Core of a hand sprayer: it joins inlet, pump and nozzle. Sizes in mm; datum is the neck axis at the gasket's top; "ahead" means toward the nozzle.

- Retainer below: flange top 2.5 up; hub Ø17.8 to 9.5 up, bead at 5; valve plug Ø8.6, 2 behind, to 12.8 up, ridge at 4.8. Its Ø4 ball, seated centre 9.3 up, may lift 1.5.
- Collar: bore Ø20.4, top 4.5 up; keep it down.
- Piston: Ø13 bore, axis 25 up; rear edge runs from 5 ahead to 2.1 behind; second lip 7.5 ahead. Spring Ø7. Air enters late in the stroke.
- Trigger: Ø4.2 holes, 27 ahead, 42.5 up, cheeks 10 apart; stop it at 0° and 23°.
- Nozzle axis 42.5 up: Ø7.8 valve flap, Ø10.1 plug, Ø11.2 seal lip, Ø14.1 snap bead.
- Cover slides on from behind.
- 5 bar; 35 N hand pull, 80 N at the piston.
- Cleaner; 5 million yearly.

So many bores in one piece call for injection moulding, in PP for the cleaner. Every bore opens forward or downward: one core forms stem, socket and riser, and one front slide forms both level bores. Two splits form the outside.

The cylinder's 1.7 mm wall sees 0.5 × 6.5 / 1.7 = 1.9 MPa at 5 bar. Three 2 mm frames lead the trigger's load round it into the stem, to spare the bore. A vent port 7.5 mm ahead of the neck's axis lies between the piston's lips at rest and opens after about 4.3 mm.

A 1.8 mm pin hangs in the socket and stops the ball 12.8 mm up, so it cannot plug the riser beside it. Grooves in stem and socket lock the retainer.

The front plate stops the trigger outward, and a keel under the cylinder stops it inward. The 4 mm pivot pins are bevelled underneath, where the trigger snaps on. Wings and a raked hook hold the cover.

The model, in FreeCAD:

```python
"""Pump body."""

import FreeCAD as App
import Part
from FreeCAD import Vector
from math import radians, sin, tan, tanh

WALL, LAND, ROOT = 1.2, 0.6, 0.4  # mouldings: wall, narrow flats, inside corners
DRAFT, CORE_DRAFT = 1, 0.6  # of walls and of long cores
PLAY = 0.2
LEAD_IN = 0.3
BEAD = 0.3  # snap beads; their catches slope at 45 degrees, so that they strip from the mould
RIM_Z = 230
GASKET_SQUEEZED = 1
HEAD_Z = RIM_Z + GASKET_SQUEEZED
COLLAR_Z = 213
COLLAR_H = 22.5
STEP_R, STEP_Z, STEM_R, STEM_Z = 11, 6, 10, 12.5
BARREL_Z, PLATE_X, PLATE_T, CHIN_Z = 42.5, -43, 1.5, 33.5
KEEL_X, KEEL_Z, KEEL_H = -25.7, 13.5, 4.5
KEEL_T, SOLE_W, PAD_X = 1.8, 8, -8.8
ROOF_T, LOCK_Z, LOCK_H = 2, 5, 0.2  # the stem's roof, and its groove for the tube retainer
SOCKET_X, SOCKET_R, SOCKET_Z = 2, 4.2, 2.8  # takes the retainer's ball cage
KEEPER_R, KEEPER_L = 0.9, 4.5  # limits the ball's lift
PUMP_Z, BORE_R, CYLINDER_R, POCKET_R = 25, 6.5, 8.2, 3.7  # cylinder, with a pocket for the spring
MOUTH_X, MOUTH_L, END_X = -17, 2, 2.5  # its two ends
RISER_X, RISER_R = 4.5, 1.4  # joins socket, cylinder and barrel
VENT_X, VENT_R = -7.5, 0.8  # lets air into the bottle late in the stroke
BARREL_R, PASSAGE_R, WEB_DEPTH, WEB_T = 4.3, 2.4, 5.5, 1.5
FRAMES = [(MOUTH_X + LEAD_IN, 3.5, KEEL_Z + LAND), (-7, 6.7, STEM_Z), (2, 7.4, STEM_Z)]  # x, and y and z of the foot
FRAME_T, FRAME_SIDE = 2, [(8.1, 20), (8.5, 31), (4, BARREL_Z)]
PIVOT_X, PIN_R, PIN_L, BOSS_R = -27, 2, 1.7, 3
WING_X, WING_HALF, WING_T, WING_SWEEP, LUG_L, LUG_HALF = -20, 6.8, 1, 4, 2, 8.4
LATCH_X, LATCH_Z, LATCH_L, LATCH_W, LATCH_T, LATCH_BARB, LATCH_RAKE = 16.5, 11, 2.5, 8, 1.1, 1.3, 15
NOSE_R, NOSE_BORE_R, NOSE_L, SHOULDER_S = 6.7, 5, 13, 6  # holds the spinner
SEAL_R = 5.5  # the nose's wider mouth, in which the cap's lip runs; the spinner passes it untouched
SNAP_R, SNAP_S = 7.35, 1.8  # rim on which the cap turns
SEAT_R, SEAT_S, ROOM_R, FLOOR_S = 3.6, 3.6, 4.6, 3  # seat and room of the outlet valve
SOCKET_TOP = PUMP_Z - BORE_R - WALL
RISER_L = BARREL_Z + RISER_R - SOCKET_TOP
BARREL_L = RISER_X - PLATE_X
SHROUD = [(PLATE_X + PLATE_T, 50, 34.5, 1, 22.5), (-2, 49, 31, 4, 21), (8, 47.5, 30, 6, 20.5), (16, 44.5, 29, 9, 20),
          (23, 41, 28, 15.5, 18.5), (30, 37, 27, 18.5, 16), (37, 31, 25.5, 20.5, 12), (43, 24.5, 24, 22.5, 5)]
SHROUD_FLOOR = 9.5
SHROUD_ROUND = 3.5
CREASE_STEP, UPPER_LEAN, LOWER_LEAN = 0.4, 8, 4
SHROUD_WALL = 1.4
TRIGGER_W = 14.4
TRIGGER_WALL = 2.2
EYE_R = 4.2
FLANGE_T = 2.5
RIDGE_Z, RIDGE_W, RIDGE_H = 4.8, 0.8, 0.15
CAP_W = 17.5
DETENT = 0.1
DETENT_W = 1.8
PLUG_L = 2.5
SLOT_W = 1.6
NOSE = App.Placement(Vector(PLATE_X, 0, BARREL_Z), App.Rotation(Vector(0, 1, 0), -90))
PUMP = App.Placement(Vector(0, 0, PUMP_Z), App.Rotation(Vector(0, 1, 0), 90))
SOCKET = App.Placement(Vector(SOCKET_X, 0, 0), App.Rotation())
RISER = App.Placement(Vector(RISER_X, 0, SOCKET_TOP), App.Rotation(Vector(0, 0, 1), 180))


def taper(length, angle=DRAFT):
    return length * tan(radians(angle))


def both_sides(side):
    return [(y, z) for y, z in side] + [(-y, z) for y, z in side[::-1]]


def polygon(points, fillets=None):
    """A face within a closed polygon, with a fillet radius (or 0) for each point."""
    if not fillets:
        return Part.Face(Part.makePolygon(points + points[:1]))
    corners = []
    for i, (point, radius) in enumerate(zip(points, fillets)):
        if not radius:
            corners.append((point, point, None))
            continue
        back = (points[i - 1] - point).normalize()
        ahead = (points[(i + 1) % len(points)] - point).normalize()
        half = back.getAngle(ahead) / 2
        inward = (back + ahead).normalize()
        start, end = point + back * (radius / tan(half)), point + ahead * (radius / tan(half))
        middle = point + inward * (radius / sin(half) - radius)
        corners.append((start, end, Part.Arc(start, middle, end).toShape()))
    edges = []
    for i, (start, end, arc) in enumerate(corners):
        edges.append(Part.LineSegment(corners[i - 1][1], start).toShape())
        if arc:
            edges.append(arc)
    return Part.Face(Part.Wire(edges))


def turned(*points, on=App.Placement()):
    """An outline of (radius, height) or (radius, height, fillet), revolved about the z axis of a placement."""
    outline = polygon(
        [Vector(-point[0], 0, point[1]) for point in points],
        [point[2] if len(point) > 2 else 0 for point in points])
    solid = outline.revolve(Vector(0, 0, 0), Vector(0, 0, 1), 360)
    if solid.Volume < 0:
        solid.reverse()
    solid.Placement = on
    return solid


def pin(radius, length, on):
    """A drafted round post or cored hole."""
    post = Part.makeCone(radius, radius - taper(length, CORE_DRAFT), length)
    post.Placement = on
    return post


def block(x, z, length, height, half, draft=DRAFT):
    """A rectangle in the middle plane, extruded to both sides with draft."""
    inset = taper(half, draft)
    side = Part.makeWedge(
        x, 0, z, z + inset, x + inset,
        x + length, half, z + height, z + height - inset, x + length - inset)
    return side.fuse(side.mirror(Vector(0, 0, 0), Vector(0, 1, 0)))


def slab(points, thickness):
    """A polygon in the middle plane, thickened to both sides."""
    return polygon([Vector(x, -thickness / 2, z) for x, z in points]).extrude(Vector(0, thickness, 0))


def ridge(radius, z):
    """A ring that locks a press fit, or its groove."""
    return [(radius, z - RIDGE_W / 2), (radius + RIDGE_H, z), (radius, z + RIDGE_W / 2)]


def stem_lock(radius):
    """The bead that locks the tube retainer in the body's stem, or its groove."""
    return [(radius, LOCK_Z - LOCK_H), (radius + LOCK_H, LOCK_Z), (radius, LOCK_Z + WALL)]


def shroud_section(x, top, crease, bottom, width):
    """Across the shroud: flanks that lean in from the crease, which is stepped on the outside."""
    half, step = width / 2, CREASE_STEP
    side = [(half - step - taper(crease - bottom, LOWER_LEAN), bottom), (half - step, crease - step), (half, crease),
            (half - taper(top - crease, UPPER_LEAN), top)]
    upper, lower = [
        SHROUD_ROUND * tanh(0.7 * height / SHROUD_ROUND)
        for height in (top - crease, crease - step - bottom)]  # the corners tighten toward the tail
    return polygon([Vector(x, y, z) for y, z in both_sides(side)], [lower, 0, 0, upper, upper, 0, 0, lower])


stem_bore, step_z = STEM_R - WALL, COLLAR_Z + COLLAR_H + LEAD_IN - HEAD_Z
boss_y = TRIGGER_W / 2 - TRIGGER_WALL - PLAY

# front plate: closes the shroud, and is the trigger's outward stop
shroud_mouth = shroud_section(*SHROUD[0]).extrude(Vector(-PLATE_T, 0, 0))
body = block(PLATE_X, CHIN_Z, PLATE_T, CAP_W, CAP_W).common(shroud_mouth)

# hollow stem: it stands on the retainer's flange, and its step keeps the collar down
body = body.fuse(turned(
    (stem_bore, FLANGE_T + WALL), (stem_bore + ROOT, FLANGE_T), (STEM_R, FLANGE_T), (STEM_R, step_z), (STEP_R, step_z),
    (STEP_R, STEP_Z - PLAY), (STEM_R, STEP_Z), (STEM_R, STEM_Z, ROOT), (0, STEM_Z + LEAD_IN), (0, STEM_Z - ROOF_T),
    (stem_bore - taper(STEM_Z - ROOF_T - LOCK_Z), STEM_Z - ROOF_T, ROOT), *stem_lock(stem_bore)[::-1]))

# socket, vent tube and riser
body = body.fuse(turned(
    (0, SOCKET_Z), (SOCKET_R + WALL - taper(SOCKET_TOP), SOCKET_Z), (SOCKET_R + WALL, SOCKET_TOP + WALL),
    (0, PUMP_Z - BORE_R / 2), on=SOCKET))
body = body.fuse(pin(VENT_R + WALL, PUMP_Z - STEM_Z, App.Placement(Vector(VENT_X, 0, STEM_Z), App.Rotation())))
body = body.fuse(pin(RISER_R + WALL, RISER_L + WALL, RISER))

# cylinder
body = body.fuse(turned(
    (0, MOUTH_X), (CYLINDER_R, MOUTH_X), (CYLINDER_R, END_X + WALL), (POCKET_R + LAND, RISER_X + WALL),
    (0, RISER_X + WALL + LEAD_IN), on=PUMP))

# barrel, snap rim and nose
body = body.fuse(turned(
    (0, -BARREL_L - WALL - LEAD_IN), (BARREL_R - LEAD_IN, -BARREL_L - WALL), (BARREL_R, SNAP_S - LEAD_IN, ROOT),
    (SNAP_R - BEAD, SNAP_S), (SNAP_R, SNAP_S + BEAD), (SNAP_R, SNAP_S + BEAD + LAND), (NOSE_R, SHOULDER_S - WALL),
    (NOSE_R, NOSE_L), (0, NOSE_L), on=NOSE))

# detent rib: its ends click into the cap's notches
rib_x, rib_r, rib_end = PLATE_X - SNAP_S - LEAD_IN, DETENT_W / 2, SNAP_R - BEAD + DETENT
upper = [Vector(rib_x, y, BARREL_Z + z) for y, z in ((-rib_r, rib_end - rib_r), (0, rib_end), (rib_r, rib_end - rib_r))]
lower = [Vector(rib_x, y, BARREL_Z - z) for y, z in ((rib_r, rib_end - rib_r), (0, rib_end), (-rib_r, rib_end - rib_r))]
rib = Part.Wire([
    Part.Arc(*upper).toShape(), Part.LineSegment(upper[2], lower[0]).toShape(),
    Part.Arc(*lower).toShape(), Part.LineSegment(lower[2], upper[0]).toShape()])
body = body.fuse(Part.Face(rib).extrude(Vector(SNAP_S + PLATE_T / 2, 0, 0)))

# web: ties barrel to cylinder, and carries the shroud's roof
front, rear = [(x - PLATE_T / 2, top - SHROUD_WALL - PLAY / 2) for x, top, *_ in SHROUD[:2]]
body = body.fuse(slab(
    [rear, front, (front[0], BARREL_Z - WEB_DEPTH), (MOUTH_X + WALL, PUMP_Z + BORE_R + LAND), (RISER_X, PUMP_Z),
     (RISER_X, BARREL_Z)], WEB_T))

# frames: lead the trigger's load round the bore into the stem
for x, *foot in FRAMES:
    frame = polygon([Vector(x, y, z) for y, z in both_sides([foot, *FRAME_SIDE])]).extrude(Vector(FRAME_T, 0, 0))
    body = body.fuse(frame.common(block(x, 0, FRAME_T, BARREL_Z, STEM_R, CORE_DRAFT)))

# keel
body = body.fuse(slab(
    [(KEEL_X + LAND, KEEL_Z + LAND), (VENT_X, KEEL_Z + LAND), (VENT_X, STEM_Z), (0, STEM_Z), (0, KEEL_Z + KEEL_H),
     (KEEL_X + LAND, KEEL_Z + KEEL_H)], KEEL_T))
for x, z, length, thickness, half in (
        (KEEL_X, KEEL_Z, VENT_X + WALL - KEEL_X, KEEL_T, SOLE_W / 2),  # keel's sole: the trigger's inward stop
        (PAD_X, STEM_Z - ROOT, FRAME_T, KEEL_T, SOLE_W / 2 - LEAD_IN),  # pad between sole and stem
        (PLATE_X + LAND, BARREL_Z - WALL / 2, PLATE_T - LAND + LUG_L, WALL, LUG_HALF)):  # lugs centre the shroud's mouth
    body = body.fuse(block(x, z, length, thickness, half))

# wings: they lie on the shroud's drafted rails
edge = [(boss_y, PIVOT_X), (boss_y, PIVOT_X + EYE_R + WALL), (WING_HALF, WING_X + WING_SWEEP), (WING_HALF, RISER_X)]
wings = polygon([Vector(x, y, -WING_T / 2) for y, x in both_sides(edge)]).extrude(Vector(0, 0, WING_T))
wings.Placement = App.Placement(Vector(0, 0, BARREL_Z), App.Rotation(Vector(0, 1, 0), -CORE_DRAFT))
body = body.fuse(wings)

# latch into the shroud's floor: a pull draws its raked hook deeper
root, tip, barb, top = stem_bore + PLAY, LATCH_X + LATCH_L, SHROUD_FLOOR + SHROUD_WALL - LATCH_BARB, LATCH_Z + LATCH_T
hook = LATCH_X - taper(LATCH_Z - barb, LATCH_RAKE)
body = body.fuse(slab(
    [(root, LATCH_Z), (LATCH_X, LATCH_Z), (hook, barb), (hook + LAND, barb), (tip, top - LAND), (tip, top), (root, top)],
    LATCH_W))

# pivot pins, bevelled only underneath, where the trigger snaps on
pivot = turned(
    (0, 0), (BOSS_R + taper(boss_y), 0), (BOSS_R, boss_y), (PIN_R, boss_y), (PIN_R, boss_y + PIN_L),
    (0, boss_y + PIN_L), on=App.Placement(Vector(PIVOT_X, 0, BARREL_Z), App.Rotation(Vector(0, 1, 1), 180)))
bevel = Part.makeBox(4 * BOSS_R, 4 * BOSS_R, BOSS_R, Vector(-2 * BOSS_R, -2 * BOSS_R, -BOSS_R))
bevel.Placement = App.Placement(
    Vector(PIVOT_X, boss_y + LEAD_IN, BARREL_Z - PIN_R), App.Rotation(Vector(1, 0, 0), 45))
pivot = pivot.cut(bevel)
body = body.fuse(pivot.fuse(pivot.mirror(Vector(0, 0, 0), Vector(0, 1, 0))))

# socket's bore with its groove and the ball's keeper; riser; vent port
body = body.cut(turned(
    (0, SOCKET_Z), (SOCKET_R + LEAD_IN, SOCKET_Z), (SOCKET_R, SOCKET_Z + LAND), *ridge(SOCKET_R, RIDGE_Z),
    (SOCKET_R - taper(SOCKET_TOP - RIDGE_Z), SOCKET_TOP), (KEEPER_R, SOCKET_TOP),
    (KEEPER_R - taper(KEEPER_L), SOCKET_TOP - KEEPER_L), (0, SOCKET_TOP - KEEPER_L), on=SOCKET))
body = body.cut(pin(RISER_R, RISER_L, RISER))
body = body.cut(pin(VENT_R, PUMP_Z - STEM_Z, App.Placement(Vector(VENT_X, 0, STEM_Z - ROOF_T), App.Rotation())))

# pump bore, parallel where the lips run
body = body.cut(turned(
    (0, MOUTH_X), (BORE_R + LEAD_IN, MOUTH_X), (BORE_R, MOUTH_X + MOUTH_L), (BORE_R, END_X, ROOT),
    (POCKET_R + PLAY, END_X), (POCKET_R, RISER_X), (0, RISER_X), on=PUMP))

# barrel's passage, valve seat, spinner's shoulder and bore, and the wider bore in which the cap seals
body = body.cut(turned(
    (0, -BARREL_L), (PASSAGE_R - taper(BARREL_L, CORE_DRAFT), -BARREL_L), (PASSAGE_R, SNAP_S), (SEAT_R - LEAD_IN, SEAT_S),
    (SEAT_R, SEAT_S), (SEAT_R + PLAY, FLOOR_S), (ROOM_R - PLAY / 2, FLOOR_S), (ROOM_R, SHOULDER_S),
    (NOSE_BORE_R, SHOULDER_S), (NOSE_BORE_R, SHOULDER_S + PLUG_L),
    (SEAL_R, SHOULDER_S + PLUG_L + LAND), (SEAL_R, NOSE_L - LAND), (SEAL_R + LEAD_IN, NOSE_L), (0, NOSE_L),
    on=NOSE))

# key that keeps the spinner from turning
key_w = SLOT_W - PLAY
body = body.fuse(Part.makeBox(
    SHOULDER_S + PLUG_L - FLOOR_S, key_w, key_w,
    Vector(PLATE_X - SHOULDER_S - PLUG_L, -key_w / 2, BARREL_Z - NOSE_BORE_R - key_w / 2)))

result = body.removeSplitter()
Part.show(result)
```
